- Carries one motor of a quadcopter, with its wires inside; 4,000 a year.
- Datum: motor axis, z 0 at the motor's seat; s runs towards the body, 0° points outboard.
- Motor: foot 34 across, 12 mm pilot 1 deep, M3 screws from below at radius 9.5 (45°, 225°) and 12.5 (135°, 315°). Three leads at s 13.2, pitch 3.6, with 3 mm plugs.
- Lamp: 3 mm LED, 18.2 outboard.
- Frame: grips the root between plates at z -8 and -21.8 from about s 191; M3 bolts at s 202 and 220, ±11.5 sideways; a 2.9 tapping screw at s 211, +11.5.
- A bonded cover closes the underside, its seam 4.5 above the arm's lowest face (z -13 at the pod, -21.8 at the root).
- Carbon strips 15 x 1.5, 135 GPa, s 54.5 to 224.5: one bonds in here, one in the cover.
- Screws 2.2: hatch at s 0, ±15.5; body cap at s 181, seat z -1.4.
- Thrust 12.5 N; tip mass 0.15 kg; hover 72 rev/s.

Bending at the root is only 12.5 × 0.191 = 2.4 N m, so the arm is shaped for stiffness. PPS with 40% glass is stiff and takes up hardly any water. It is gated at the pod, so the fibres lie lengthwise.

With its cover on, the box has 1.4 mm walls and an EI of about 46 N m². Alone it would bounce at about 58 Hz, just under the hover. The two strips add about 139 N m² and lift that to at most about 116 Hz on a rigid root. This half seats its strip under the roof, with 1.2 mm of skin above.

The channel is open below, so wires are laid in rather than threaded. It widens from 26 mm near the pod to 37 mm at the root. Five ribs, 1.0 mm thick near the root and up to 1.2 mm near the pod, stiffen the walls; four are cut through for the strip, and their ends guide it in.

The motor seat is 2.5 mm thick, with a slot that passes the plugs. Bosses round the holes take the bolts' clamping force. The cap's post stands on the outside, clear of the strip.

The model, in CadQuery:

```python
"""Arm. On the flanged frame the arms flap at 90 Hz and more and sway at over 100, against 72 turns a second in the hover; the frame's twist lies under 40 Hz."""

import math
import cadquery as cq

MOTOR_Z = 94
SIDES = (1, -1)
WALL = 1.4
DRAFT = 1.0
SEAT_R = 0.4
M3_CLEAR = 3.4
SMALL_PILOT = 1.75
SMALL_BOSS = 4.6
LARGE_PILOT = 2.3
LARGE_BOSS = 5.8
FILLED_MORE = 0.15  # pilot holes in glass-filled plastics are so much wider
PLATE_T = 1.21
SPACER_H = 15
ARM_L = 228
POD_R = 22
POD_BLEND = 14
ROOT_TOP = -8
ARM_TIP, ARM_ROOT = (24, 13, 0, -13), (165, 18.5, ROOT_TOP, ROOT_TOP - SPACER_H + PLATE_T)  # s, half-width, top, underside
COVER_H, SEAT_T = 4.5, 2.5
POD_SCREWS = [(0, side * 15.5) for side in SIDES]
LAP_H = 2.5
ARM_RIB_S = (29, 67, 105, 143, 181)
NECK_RIB_S, NECK_RIB_Y = (13, 42), 8.8
SPAR_W, SPAR_T, SPAR_S, SPAR_BEND, SPAR_PLAY = 15, 1.5, (54.5, 224.5), 500, 0.2  # carbon strips, which run on between the bolts
SPAR_SKIN = 1.2  # what is left of the wall over the upper spar
BOLT_Y = 11.5
ARM_BOLTS = [(-s, side * BOLT_Y) for s in (202, 220) for side in SIDES]
ROOT_SCREW = (-211, BOLT_Y)
CAP_S = 181
CAP_TOP = 96
CAP_SEAT = CAP_TOP - 3.4  # the top of the arm's post for the cap
LED_R = 18.2
LED_D = 3
LED_Z = -6.2
WIRE_SLOT_S = 13.2
WIRE_PITCH = 3.6
BULLET = (3, 14)
ARM_GATE = (ARM_ROOT[3] + COVER_H + 1.5, ARM_ROOT[3])
BASE_D = 34
TUBE_D = 12
BASE_HOLES = [(r * math.cos(math.radians(a)), r * math.sin(math.radians(a))) for r, a in ((9.5, 45), (12.5, 135), (9.5, 225), (12.5, 315))]  # M3 on 19 x 25


def tan(degrees):
    return math.tan(math.radians(degrees))


def both(half):
    """A closed outline from its half at +y."""
    return [*half, *((x, -y) for x, y in reversed(half) if y)]


def peg(d, tip, root, draft=DRAFT):
    """A boss or core pin along z: d across at its tip, wider towards its root."""
    height = abs(root - tip)
    (low, r_low), (high, r_high) = sorted([(tip, d / 2), (root, d / 2 + height * tan(draft))])
    return cq.Solid.makeCone(r_low, r_high, high - low, cq.Vector(0, 0, low), cq.Vector(0, 0, 1))


def pad(length, width, tip, root, r=0, draft=DRAFT):
    """A rib, pad or pocket along z: length x width at its tip, wider towards its root."""
    sections = []
    for z, more in ((tip, 0), (root, abs(root - tip) * tan(draft))):
        section = cq.Sketch().rect(length + 2 * more, width + 2 * more)
        if r:
            section = section.vertices().fillet(r + more)
        sections.append(section.moved(cq.Location(cq.Vector(0, 0, z))))
    return cq.Workplane("XY").placeSketch(*sections).loft(ruled=True).val()


def across(points, width=600):
    """An outline in x and z, drawn through along y."""
    return cq.Workplane("XZ", origin=(0, width / 2, 0)).polyline(points).close().extrude(width)


def drill(places, d, low, high):
    """Straight holes along z."""
    return cq.Workplane("XY", origin=(0, 0, low)).pushPoints(places).circle(d / 2).extrude(high - low)


def core(places, d, bottom, mouth):
    """Blind holes with draft, d across half-way down."""
    return put(peg(d - abs(mouth - bottom) * tan(0.6), bottom, mouth, 0.6), places)


def put(shape, places):
    """A feature at each of the places."""
    return cq.Workplane(obj=cq.Compound.makeCompound([shape.moved(cq.Location(cq.Vector(x, y, 0))) for x, y in places]))


def creases(part):
    """The sharp inside corners of a part."""
    seen, found = {}, []
    for face in part.Faces():
        for edge in face.Edges():
            middle = edge.positionAt(0.5)
            normal = face.normalAt(middle)
            other = seen.setdefault(edge.hashCode(), normal)
            # square to the corner's bisector there is material only at an inside corner
            if normal.getAngle(other) > math.radians(35) and part.isInside(middle + (normal - other) * 0.01):
                found.append(edge)
    return found


def arm_level(s, column):
    """The arm's top (2) or underside (3) at s."""
    k = min(max((s - ARM_TIP[0]) / (ARM_ROOT[0] - ARM_TIP[0]), 0), 1)
    return ARM_TIP[column] + k * (ARM_ROOT[column] - ARM_TIP[column])


def arm_beyond(column, lift, way):
    """All that lies above (1) or below (-1) the arm's top (2) or underside (3), raised by lift."""
    line = [(-s, arm_level(s, column) + lift) for s in (-100, ARM_TIP[0], ARM_ROOT[0], 350)]
    return across([*line, (-350, way * 100), (100, way * 100)], 300)


def polygon_face(points):
    return cq.Face.makeFromWires(cq.Wire.makePolygon([cq.Vector(x, y, 0) for x, y in points], close=True))


def arm_outline(inset):
    tail = polygon_face(both([(0, ARM_TIP[1] - 1 - inset), (-ARM_ROOT[0], ARM_ROOT[1] - inset), (inset - ARM_L, ARM_ROOT[1] - inset)]))
    pod = cq.Face.makeFromWires(cq.Wire.makeCircle(POD_R - inset, cq.Vector(0, 0, 0), cq.Vector(0, 0, 1)))
    outline = tail.fuse(pod).clean().Faces()[0]
    outline = outline.fillet2D(POD_BLEND + inset, [v for v in outline.Vertices() if -POD_R < v.X < -1])
    outline = outline.fillet2D(4.5 - inset, [v for v in outline.Vertices() if v.X < inset + 0.1 - ARM_L])
    return outline.fillet2D(100 - inset, [v for v in outline.Vertices() if abs(v.X + ARM_ROOT[0]) < 0.1])


def arm_form(inset=0):
    """The skin of the arm, or the room that lies inset inside it; it runs on past the seam."""
    seam = (ARM_TIP[3] + ARM_ROOT[3]) / 2 + COVER_H
    wires = [
        arm_outline(inset + rise * tan(DRAFT)).outerWire().moved(cq.Location(cq.Vector(0, 0, seam + rise)))
        for rise in (-16, 16)
    ]
    form = cq.Workplane(obj=cq.Solid.makeLoft(wires, True)).cut(arm_beyond(2, -inset, 1))
    crown = form.faces().filter(lambda face: face.normalAt().z > 0.9)
    # the rim, without the two bends that cross the crown
    rim = crown.edges().filter(
        lambda edge: abs(edge.Center().y) > 0.1 or not -ARM_ROOT[0] - 1 < edge.Center().x < 1 - ARM_TIP[0]
    )
    return rim.fillet(1.2 - inset * 0.4)


def wire_gate(tip, root):
    """The notch by which the wires leave the arm's root."""
    return put(pad(8, 11, tip, root, draft=3), [(-ARM_L, 0)])


POD_SEAM = ARM_TIP[3] + COVER_H


def spar_form(play=0):
    """The strip under the arm's roof, or with play its seat; it bends where the arm levels out."""
    line = [(-s, arm_level(s, 2) - SPAR_SKIN) for s in (SPAR_S[0] - play, ARM_ROOT[0], SPAR_S[1] + play)]
    side = polygon_face([*line, *((x, z - SPAR_T) for x, z in reversed(line))])
    side = side.fillet2D(SPAR_BEND, [v for v in side.Vertices() if abs(v.X + ARM_ROOT[0]) < 0.1])
    width = SPAR_W + 2 * play
    strip = cq.Solid.extrudeLinear(side, cq.Vector(0, 0, width))
    return cq.Workplane(obj=strip.moved(cq.Location(cq.Vector(0, width / 2, 0), cq.Vector(1, 0, 0), 90)))


ribs = (
    put(pad(0.9, 50, -20, 0, draft=0.5), [(-s, 0) for s in ARM_RIB_S])
    .cut(arm_beyond(3, COVER_H + LAP_H + 0.5, -1))
    .cut(put(pad(SPAR_S[1] - SPAR_S[0], SPAR_W + 2 * SPAR_PLAY + 0.2, 1, -21), [(-sum(SPAR_S) / 2, 0)]))  # their ends guide the spar in
    .union(put(pad(NECK_RIB_S[1] - NECK_RIB_S[0], 1.2, POD_SEAM - 0.6, 0, draft=0.5), [(-sum(NECK_RIB_S) / 2, side * NECK_RIB_Y) for side in SIDES]))
    .intersect(arm_form(WALL / 2))
)

arm = (
    arm_form()
    .cut(arm_form(WALL))
    .cut(arm_beyond(3, COVER_H, -1))
    .cut(wire_gate(*ARM_GATE))
    .union(ribs)
    .union(put(peg(BASE_D - 1, -SEAT_T, -1), [(0, 0)]))
    .union(put(peg(SMALL_BOSS, POD_SEAM - 0.8, -1), POD_SCREWS))
    .union(put(peg(6.2, ARM_ROOT[3] + COVER_H, ARM_ROOT[2] - 0.8), ARM_BOLTS))
    .union(put(peg(LARGE_BOSS, ARM_ROOT[3] + COVER_H, ARM_ROOT[2] - 0.8), [ROOT_SCREW]))
    .union(put(peg(SMALL_BOSS, CAP_SEAT - MOTOR_Z, ROOT_TOP - 0.5), [(-CAP_S, 0)]))  # the cap's post stands outside, clear of the spar
)
corners = [edge for edge in creases(arm.val()) if edge.Length() > 1.5 and edge.positionAt(0.5).x > 2 - ARM_L]
arm = (
    arm.newObject(corners)
    .fillet(SEAT_R)
    .cut(spar_form(SPAR_PLAY))
    .cut(core(POD_SCREWS, SMALL_PILOT + FILLED_MORE, -WALL, POD_SEAM - 0.8))
    .cut(drill(ARM_BOLTS, M3_CLEAR, ARM_ROOT[3], 0))
    .cut(put(peg(M3_CLEAR - 0.2, ROOT_TOP - 0.5, ROOT_TOP + 0.5, 45), ARM_BOLTS))
    .cut(core([(-CAP_S, 0)], SMALL_PILOT + FILLED_MORE, ROOT_TOP + 0.3, CAP_SEAT - MOTOR_Z))
    .cut(drill([ROOT_SCREW], LARGE_PILOT + FILLED_MORE, ARM_ROOT[3], 0))
)
# motor seat: pilot, screws, wire slot, lamp
arm = (
    arm.union(put(pad(5.6, LED_D + 2.2, LED_Z + 1, -1, 1), [(LED_R + 0.3, 0)]))
    .cut(drill([(0, 0)], TUBE_D + 0.2, -SEAT_T, 0))
    .cut(drill(BASE_HOLES, M3_CLEAR, -SEAT_T, 0))
    .cut(drill([(LED_R, 0)], LED_D + 0.1, LED_Z, 0))
    .cut(
        cq.Workplane("XY", origin=(-WIRE_SLOT_S, 0, 0))
        .slot2D(2 * WIRE_PITCH + BULLET[0] + 0.6, BULLET[0] + 0.6, 90)
        .extrude(-SEAT_T)
    )
)

result = arm
```
